- Non-return flap over a water intake in a pool cleaner's base. The flow opens it, and it must close by itself when the pump stops, so that dirt stays in.
- Datum: the hinge axis, 1 mm above the flat seat round the slot.
- Slot: 120 mm along the axis, from 6.5 to 30.5 mm in front of it.
- Two open cradles, 4.4 mm wide, with inner faces 127.2 mm apart and outer faces 134 mm apart. Washers screwed on above keep what lies in them.
- Stop: a rib 2.8 mm wide at mid-length. Its face stands at 70° to the seat, 1 mm off the axis, and starts 3 mm behind it.
- Flow: 2.5 l/s through each slot, with sand and leaves.
- 20,000 a year.

On the floor, no spring is needed if the flap is denser than water. Acetal, at 1.4 g/cm³, sinks shut with about 0.04 N. The flow at 0.87 m/s pushes with roughly 0.5 x 1,000 x 0.87² x 0.00288 m² = 1 N, so it lifts the flap easily.

The plate is 2 mm thick, so with the hinge in its mid-plane it lies flat on the seat. It measures 126.4 mm along the axis and reaches 34 mm forward, which laps the slot by 3.2 mm at the ends and 3.5 mm at the front.

Pins of 4 mm are moulded on and stand out 5 mm at each end. They drop into the open cradles from above, with 0.4 mm of play. A short tail, 12 mm wide, reaches 8 mm behind the hinge and meets the rib at 70°, so the flap falls back the right way as long as the cleaner pitches by less than 20°. On a wall, which the cleaner also climbs, the upper of its two flaps stays open when the pump stops, and may let some dirt out until the cleaner has sunk back to the floor. There the flap as drawn misses the brief, and it must get a light torsion spring of stainless wire round one pin, in a notch in the plate's corner, clear of the slot. On a wall the flap's weight holds it open with at most 0.04 N x 15 mm = 0.6 N mm, so 1 to 2 N mm from the spring shuts it, and the flow, with about 1 N x 18.5 mm = 18 N mm, still lifts it. The mould parts through the middle of plate and pins.

The model, in CadQuery:

```python
"""Intake flap. Lifts with the flow and, being denser than water, sinks shut; its tail meets a rib of the cleaner's base."""

import cadquery as cq

INTAKE = (82, -75, 24, 120)  # x, y, width, length
FLAP_X = 63.5
FLAP_T = 2


x, _, width, length = INTAKE
reach, half = x + width / 2 + 3.5 - FLAP_X, length / 2 + 3.2

tail = cq.Workplane("XY").box(16, 12, FLAP_T).edges("|Z").fillet(2)
pin = cq.Workplane("XZ").circle(2).extrude(half + 5, both=True)
flap = (
    cq.Workplane("XY")
    .box(reach, 2 * half, FLAP_T, centered=(False, True, True))
    .edges("|Z and >X")
    .fillet(5)
    .union(tail)
    .union(pin)
    .faces("<Y or >Y")
    .edges()
    .chamfer(0.4)
)

result = flap
```
